The power lead of a hosed-down motor (IP65) enters through a small housing on top, where its cores fan out. Design that housing. Datum: the centre of a flat milled pad, about 35 x 25 mm; forward is toward the shaft.

- M2.5 blind threads at ±13.8 mm across and ±8.8 mm along.
- Three cores dive through a 15 x 4 mm slot centred 7.1 mm rearward. An earth screw, 5.6 mm across and 3.6 mm high with its terminal, sits 1.5 mm rearward.
- A 1.5 mm gasket, 21 x 24 mm, to be pressed to 1.2 mm.
- The lead leaves forward through an M10 x 1 gland with 4 mm of thread and a body 14 mm across.
- Height limit 24 mm.
- Up to about 105 C.
- 20,000 a year.

The gland sets the height. Its 14 mm body needs its axis at least 7 mm above the pad, so I put it at 7.7 mm; the cap is then 15 mm high, with a 2 mm roof. Footprint is 34 x 24 mm.

It is moulded in PA6 with 30 % glass, stiff enough when warm to hold a thread and press a gasket. The front wall is 4 mm thick for the gland's full thread, which is tapped after moulding. A flat round seat without draft, formed by a slide, lets the gland bear squarely.

The chamber is 15 mm wide, 17.5 mm long and 13 mm high, over both the earth screw and the core slot. Two pockets beside it keep the solid sides from sinking. A rebate 1.2 mm deep takes the gasket while the sides stand on the pad, so the screws can't over-squeeze it. The four screws sit on 3 mm ears outside the seal.

The model, in CadQuery:

```python
"""Outlet cap. Stands on z = 0, with its gland toward -y."""

import math
import cadquery as cq


def corners(x, y):
    return [(x, y), (-x, y), (-x, -y), (x, -y)]


def rounded(width, height, radius):
    return cq.Sketch().rect(width, height).vertices().fillet(radius)


GASKET_GAP = 1.2
GLAND_THREAD = 10
GLAND_GRIP = 4
GLAND_D = 14
CAP_W = 34
CAP_L = 24
CAP_H = 15
CAP_WALL = 2
CAP_EAR = 3
CAP_SCALLOP = 2.9
CAP_SCREWS, CAP_GLAND_H, CAP_ROOM_W, GASKET_WEB = corners(13.8, 8.8), 7.7, 15, 3
CAP_GASKET = (CAP_ROOM_W + 2 * GASKET_WEB, CAP_L)


def cap_room():
    """The chamber for the cores, two coring pockets beside it and the gasket's rebate."""
    room = (
        cq.Workplane("XY")
        .pushPoints([(0, (GLAND_GRIP - 2.5) / 2)])
        .placeSketch(rounded(CAP_ROOM_W, CAP_L - GLAND_GRIP - 2.5, 1))
        .extrude(CAP_H - CAP_WALL, taper=1)
    )
    pockets = (
        cq.Workplane("XY")
        .rarray(CAP_ROOM_W + 10, 1, 2, 1)
        .placeSketch(rounded(4.5, 7.5, 1))
        .extrude(CAP_H - CAP_WALL, taper=1)
    )
    rebate = cq.Workplane("XY").box(
        CAP_GASKET[0] + 0.6, CAP_L + 2, GASKET_GAP, centered=(True, True, False)
    )
    return room.union(pockets).union(rebate)


hole = GLAND_THREAD

body = (
    cq.Workplane("XY")
    .placeSketch(rounded(CAP_W, CAP_L, 2.5))
    .extrude(CAP_H, taper=1)
    .faces(">Z")
    .edges()
    .fillet(1)
)
scallops = (
    cq.Workplane("XY", origin=(0, 0, CAP_EAR))
    .pushPoints([(x + math.copysign(3, x), y + math.copysign(3, y)) for x, y in CAP_SCREWS])
    .placeSketch(rounded(2 * CAP_SCALLOP + 6, 2 * CAP_SCALLOP + 6, CAP_SCALLOP))
    .extrude(CAP_H, taper=-1)
)
gland = cq.Workplane("XZ", origin=(0, -CAP_L / 2, CAP_GLAND_H))
screws = cq.Workplane("XY").pushPoints(CAP_SCREWS).circle(2.9 / 2).extrude(CAP_H)

result = (
    body.cut(scallops)
    .union(gland.circle(GLAND_D / 2 - 0.8).extrude(-1))
    .cut(cap_room())
    .cut(gland.circle(hole / 2).extrude(-GLAND_GRIP - 1))
    .cut(screws)
)
```
